A toy quadcopter's rotor is driven through this wheel at 6 : 1. Heights are from the wheel's lower toothed face, z = 0, on its axis; mm.

The nylon pinion has 11 teeth, module 0.4, 20° pressure angle and a profile shift of +0.35. Its axis is 15.4 away, it spans z = −0.5 to 3.1, and it turns at up to 33,000 rpm. The centres may be 0.1 out either way.

The steel shaft is 2.992 across and starts at z = −2. Its first 4.5 are knurled, to 3.09 over the crests. The wheel goes on from that end and must hold 21.6 mN m.

Above sits a ball bearing with its face at z = 4. The wheel passes 1.5 N of lift to the inner ring, 3.9 across, and must touch nothing else there. Walls stand 14.4 from the axis on two sides. No lubrication after assembly; 200,000 a year.

Sixty-six teeth give the ratio, and a profile shift of −0.35 balances the pinion's, so the centres stay at 15.4 mm. The tooth force is 21.6 / 13.2 = 1.6 N. On a 2.6 mm face, with a form factor of 0.26 for teeth so shifted and thinned, that is about 6 MPa.

Acetal suits this. It runs dry against nylon and moulds accurately. The teeth are thinned by 0.11 mm, which keeps the mesh free if the centres close by 0.1 mm.

To save weight, a 1 mm web with six holes joins the rim to a 5.6 mm hub. The web is in the middle of the face, so the wheel shrinks evenly.

The hub runs from z = −2 to 4, longer than the teeth, for grip and to hold the wheel square. Its top narrows to 3.7 mm and so bears on the inner ring alone. The bore is 2.962 mm, and its top millimetre opens to 3.09 mm to lead over the knurl. Teeth and bore are moulded in the same half, which keeps them concentric.

The part in FreeCAD (millimetres):

```python
"""Main gear. Its hub's cone bears on the lower bearing's inner ring only, and is bored to pass the knurl."""

import math
import FreeCAD as App
import Part
from FreeCAD import Vector

TUBE_Z = 63
MODULE = 0.4
GEAR_TEETH = 66
SHIFT = 0.35
GEAR_THINNING = 0.11
ADDENDUM = 0.95
DEDENDUM = 1.45
GEAR_Z = 59
GEAR_W = 2.6
GEAR_HUB = 5.6
BEARING = (3, 6, 2.5)
SHOULDER_D = 3.7
SHAFT_PLAY = 0.008
GEAR_GRIP = 0.03
KNURL_CREST = 0.1
SHAFT_D = BEARING[0] - SHAFT_PLAY
SHAFT_Z = 57
SIDES = (-1, 1)


def lean(height, angle):
    return abs(height) * math.tan(math.radians(angle))


def polar(radius, angle):
    return Vector(radius * math.cos(math.radians(angle)), radius * math.sin(math.radians(angle)), 0)


def post(d, root, tip, draft=0.6):
    """A round boss or core pin from z = root to z = tip, d across at its tip."""
    base, way = Vector(0, 0, root), Vector(0, 0, math.copysign(1, tip - root))
    if not draft:
        return Part.makeCylinder(d / 2, abs(tip - root), base, way)
    return Part.makeCone(d / 2 + lean(tip - root, draft), d / 2, abs(tip - root), base, way)


def pin(d, mouth, end, lead=0.3):
    """A bore from z = mouth to z = end, d across under the lead-in at its mouth. Seats that grip have no draft."""
    way = math.copysign(1, end - mouth)
    lead_in = Part.makeCone(d / 2 + lead, d / 2, lead, Vector(0, 0, mouth), Vector(0, 0, way))
    return lead_in.fuse(post(d, mouth + way * lead, end, draft=0))


def gear_face(teeth, shift, thinning):
    """Involute teeth at 20 degrees, the first on +x."""
    pressure, pitch_r = math.radians(20), MODULE * teeth / 2
    base, tip, root = pitch_r * math.cos(pressure), pitch_r + MODULE * (ADDENDUM + shift), pitch_r - MODULE * (DEDENDUM - shift)

    def involute(angle):
        return math.tan(angle) - angle

    def half(r):
        thickness = MODULE * (math.pi / 2 + 2 * shift * math.tan(pressure)) - thinning
        return math.degrees(thickness / (2 * pitch_r) + involute(pressure) - involute(math.acos(min(1, base / r))))

    def flank(points):
        curve = Part.BSplineCurve()
        curve.interpolate(points)
        return curve.toShape()

    radii, step, edges = [root + (tip - root) * k / 4 for k in range(5)], 360 / teeth, []
    for k in range(teeth):
        rising, falling = [[polar(r, k * step + side * half(r)) for r in radii] for side in SIDES]
        edges += [
            flank(rising),
            Part.LineSegment(rising[-1], falling[-1]).toShape(),
            flank(falling[::-1]),
            Part.LineSegment(falling[0], polar(root, (k + 1) * step - half(root))).toShape(),
        ]
    return Part.Face(Part.Wire(edges))


rim, web, nose = MODULE * GEAR_TEETH / 2 - 1.9, 1.0, TUBE_Z - GEAR_Z
cone = (GEAR_HUB - SHOULDER_D) / 2

gear = gear_face(GEAR_TEETH, -SHIFT, GEAR_THINNING).extrude(Vector(0, 0, GEAR_W))
gear = gear.cut([post(2 * rim, 0, (GEAR_W - web) / 2, draft=2), post(2 * rim, GEAR_W, (GEAR_W + web) / 2, draft=2)])
gear = gear.fuse([
    post(GEAR_HUB, GEAR_W / 2, SHAFT_Z - GEAR_Z),
    post(GEAR_HUB, GEAR_W / 2, nose - cone),
    post(SHOULDER_D, nose - cone, nose, draft=45),
]).removeSplitter()

on_web = [e for e in gear.Edges if isinstance(e.Curve, Part.Circle) and abs(abs(e.Curve.Center.z - GEAR_W / 2) - web / 2) < 0.01]
gear = gear.makeFillet(0.3, on_web)

gear = gear.cut([Part.makeCylinder(2.6, GEAR_W, polar((rim + GEAR_HUB / 2) / 2, 60 * k)) for k in range(6)])
gear = gear.cut([
    post(SHAFT_D + KNURL_CREST, nose, nose - 1, draft=0),
    pin(SHAFT_D - GEAR_GRIP, nose - 1, SHAFT_Z - GEAR_Z, lead=(KNURL_CREST + GEAR_GRIP) / 2),
])

result = gear
Part.show(result)
```
